Radii are from the motor's axis; the part lies along one radius.

- Holds a live brass brush guide in an earthed endshield, and seals the opening. 90 V, hot motor air inside, acid and caustic outside.
- Guide: 24 × 16 mm outside with 4 mm corners, bore for a 16 × 8 mm brush, from 70 down to 30 mm radius. Shallow 4 mm dents in its narrow sides lie at 58 mm. A terminal screw at 38 mm must stay free.
- Endshield: pad curved to 73.5 mm radius; 31.5 mm hole, widened to 34 mm down to 68.5 mm radius for a 2 mm O-ring; two M4 threads 44.4 mm apart round the curve.
- Cap: M24 × 1.5, head 34 mm across with its underside at 78.9 mm radius, O-ring 25 × 2.5 mm. It is removed to change the brush.
- Two per motor, 6,000 a year.

Insulation, heat and a thread in one piece point to phenolic, which doesn't soften when the motor runs hot. Its resistance to strong caustic has to be tested. It is compression-moulded round the brass guide, and the thread is formed on a core that unscrews.

The phenolic fills the dents in the guide's sides and so locks it. Around the guide's corners the tube keeps about 2.5 mm of wall. It ends at 46 mm radius, which leaves the terminal free.

The flange is about 38 × 56 mm and fits the curved pad. It is 5 mm thick in the middle and about 8 mm at the screws.

The tube is 31 mm across, so the O-ring has 1.5 mm of room in the 34 mm recess and is squeezed by a quarter. It tapers from 31.2 to 30.4 mm for release, with a lead-in at its tip. On top, a recess 1.6 mm deep and the cap's 0.4 mm gap leave 2 mm for the 2.5 mm O-ring, a squeeze of 20 %.

The model, in OpenSCAD:

```openscad
// Brush tube. The origin is on the guide's outer end, at 70 mm radius; z points away from the shaft, and x lies along it.

$fn = 96;

PAD_R = 73.5;
GUIDE_R = 70;
GUIDE = [24, 16, 40];
GUIDE_CORNER = 4;
ANCHOR_AT = 12;
ANCHOR_D = 4;
ANCHOR_DEPTH = 0.7;
HOLDER_R = 78.5;
HOLDER = [38, 56];
HOLDER_SCREWS = 44.4;
HOLDER_TOP = HOLDER_R - GUIDE_R;
HOLDER_CORNER = 1.5;
HOLDER_DEPTH = 14;
HOLDER_DRAFT = 1;
HOLDER_CHAMFER = 0.8;
TUBE_D = 31;
TUBE_L = 24;
HOLDER_HOLE = 4.5;
CAP_THREAD = [24, 1.5];
CAP_SEAT_D = 31;
CAP_SEAT_DEPTH = 1.6;
eps = 0.01;

// A solid of revolution about z, from [radius, z] points.
module turned(outline) {
    rotate_extrude() polygon(outline);
}

module brush_guide() {
    difference() {
        translate([0, 0, -GUIDE[2]])
            linear_extrude(GUIDE[2] + eps)
                offset(r = GUIDE_CORNER)
                    square([GUIDE[0] - 2 * GUIDE_CORNER, GUIDE[1] - 2 * GUIDE_CORNER], center = true);
        for (a = [0, 180])
            rotate([0, 0, a])
                translate([GUIDE[0] / 2, 0, -ANCHOR_AT])
                    rotate([0, 90, 0])
                        turned([[0, eps], [ANCHOR_D / 2, eps], [ANCHOR_D / 2, -ANCHOR_DEPTH],
                                [0, -ANCHOR_DEPTH - 0.3 * ANCHOR_D]]);  // keys it into the moulding
    }
}

// Drafted plate with a chamfered top edge, spanned by its four corners.
module holder_plate() {
    x = (HOLDER[0] - 0.5) / 2 - HOLDER_CORNER;
    y = (HOLDER[1] - 0.5) / 2 - HOLDER_CORNER;
    hull()
        for (i = [-1, 1], j = [-1, 1])
            translate([i * x, j * y, HOLDER_TOP])
                turned([[0, 0],
                        [HOLDER_CORNER - HOLDER_CHAMFER, 0],
                        [HOLDER_CORNER + HOLDER_CHAMFER * sin(HOLDER_DRAFT), -HOLDER_CHAMFER * cos(HOLDER_DRAFT)],
                        [HOLDER_CORNER + HOLDER_DEPTH * tan(HOLDER_DRAFT), -HOLDER_DEPTH],
                        [0, -HOLDER_DEPTH]]);
}

difference() {
    union() {
        difference() {
            holder_plate();
            translate([0, 0, -GUIDE_R])
                rotate([0, 90, 0])
                    cylinder(r = PAD_R, h = 2 * HOLDER[0], center = true, $fn = 360);  // sits on the curved pad
        }
        turned([[0, HOLDER_TOP - 2], [TUBE_D / 2 + 0.1, HOLDER_TOP - 2], [TUBE_D / 2 - 0.3, 2 - TUBE_L],
                [TUBE_D / 2 - 1, -TUBE_L], [0, -TUBE_L]]);  // with a lead-in for its O-ring
    }

    // Cap thread bore and seat
    cylinder(d = CAP_THREAD[0], h = HOLDER_TOP + eps);
    translate([0, 0, HOLDER_TOP - CAP_SEAT_DEPTH])
        cylinder(d = CAP_SEAT_D, h = CAP_SEAT_DEPTH + eps);

    // Holder screws
    for (j = [-1, 1])
        translate([0, j * HOLDER_SCREWS / 2, HOLDER_TOP - 12])
            cylinder(r1 = HOLDER_HOLE / 2 - 0.1, r2 = HOLDER_HOLE / 2 + 0.1, h = 12 + eps);

    brush_guide();
}
```
